- Carries one ball of a joint between a robot's arm or platform and a rod.
- Datum: the end face of an aluminium bar, 58 mm long, with a stud in each end. The face is 17.2 mm round on the arm, and 14 × 12 mm on the platform. The two balls' centres are 95 mm apart.
- Ball diameter 14 mm, running dry in a plastic-lined cup. The cup covers the outer half of the ball and 2 mm more, is 20 mm across, and leans up to 40° either way. The rod's 10 mm neck behind it is cut flush with the cup's mouth up to 13 mm from the ball's centre.
- Load at the ball, across the stud: up to 1,210 N, reversing.
- The ball's place sets the robot's accuracy: within about 0.05 mm.
- Replaceable with a spanner; must not work loose.
- Dry, dusty air, no grease. 1,800 a year.

The centre of the ball lies (95 − 58) / 2 = 18.5 mm from the bar's face. The cup's lean asks for a thin neck close behind the ball, and the load asks for a thick one. I settle on 7 mm: 1,210 N × 7.5 mm / 33.7 mm³ = 270 MPa. A 2.75 mm cove avoids a sharp corner there. The collar starts 12.5 mm from the ball's centre, which leaves 0.2 mm to the rod's neck at 40°.

The stud is stainless 420, turned, hardened through to 35 HRC, and ground on ball and pilot. It needs no plating that could wear off in the cup.

A thread doesn't place anything to 0.05 mm, so a ground 8.49 mm pilot, 5 mm long, does that in a reamed seat. The M8 tail behind it only pulls.

The 13 mm collar has spanner flats 11 mm apart, but they stop 2 mm short of the seat, so it bears on a full ring. The platform's 12 mm face stops 0.5 mm short of the collar's edge on two sides, but still carries an unbroken ring inside that. At 16 N m with thread lock the tail pulls about 10 kN, and the collar stays seated at full load.

The part in CadQuery (millimetres):

```python
"""Ball stud. Ball centre at the origin, the threaded tail along z. It is hardened through, and drawn to 16 N m on a full round seat, with thread lock."""

from math import asin, atan2, cos, hypot, sin, sqrt
import cadquery as cq

ROD_GAP = 95                    # between the two balls of a pair
BAR_L = 58
BALL_D, NECK_D, NECK_COVE, COLLAR_D, COLLAR_Z, COLLAR_FLATS, COLLAR_RIM = 14, 7, 2.75, 13, 12.5, 11, 2
PILOT_D, PILOT_L, PILOT_PLAY = 8.5, 5, 0.01            # a ground pilot in a reamed seat places the ball
STUD_TAIL = 22
STUD_RELIEF = 2.65
STUD_REACH = (ROD_GAP - BAR_L) / 2


def threaded_tail(z0, z1):
    """An M8 tail behind a shoulder at z0, with its relief and its chamfer."""
    return [(3.1, z0), (3.1, z0 + STUD_RELIEF), (4, z0 + STUD_RELIEF), (4, z1 - 0.9), (3.1, z1)]


def cove(ball_d, neck_d, r):
    """The round groove behind a ball: its centre's radius, its distance from the ball's centre, and its own radius."""
    return neck_d / 2 + r, sqrt((ball_d / 2 + r) ** 2 - (neck_d / 2 + r) ** 2), r


def flank_angle(groove, end):
    """The slope, in radians from the axis, of the cone that leaves a cove tangentially and ends at (radius, z)."""
    out, along = end[0] - groove[0], end[1] - groove[1]
    return atan2(out, along) + asin(groove[2] / hypot(out, along))


def ball_section(ball_d, groove, shank):
    """A ball at the origin, its cove, a cone, and the shank's points (radius, z) that follow along +z."""
    r, (centre, along, size), slope = ball_d / 2, groove, flank_angle(groove, shank[0])
    touch = (centre * r / (r + size), along * r / (r + size))
    end = (centre - size * cos(slope), along + size * sin(slope))
    return (
        cq.Workplane("XZ")
        .moveTo(0, -r)
        .threePointArc((r, 0), touch)
        .threePointArc((centre - size, along), end)
        .polyline([*shank, (0, shank[-1][1])], includeCurrent=True)
        .close()
    )


STUD_GROOVE = cove(BALL_D, NECK_D, NECK_COVE)
PILOT_R, PILOT_END = (PILOT_D - PILOT_PLAY) / 2, STUD_REACH + PILOT_L
STUD_SHANK = [(COLLAR_D / 2, COLLAR_Z), (COLLAR_D / 2, STUD_REACH), (PILOT_R, STUD_REACH), (PILOT_R, PILOT_END), *threaded_tail(PILOT_END, STUD_REACH + STUD_TAIL)]

# spanner flats
flats = (
    cq.Workplane("XY", origin=(0, 0, STUD_GROOVE[1]))
    .pushPoints([(0, s * (COLLAR_FLATS / 2 + 2)) for s in (-1, 1)])
    .rect(COLLAR_D, 4)
    .extrude(STUD_REACH - COLLAR_RIM - STUD_GROOVE[1])
)

stud = ball_section(BALL_D, STUD_GROOVE, STUD_SHANK).revolve(360, (0, 0, 0), (0, 1, 0)).cut(flats)

result = stud
```
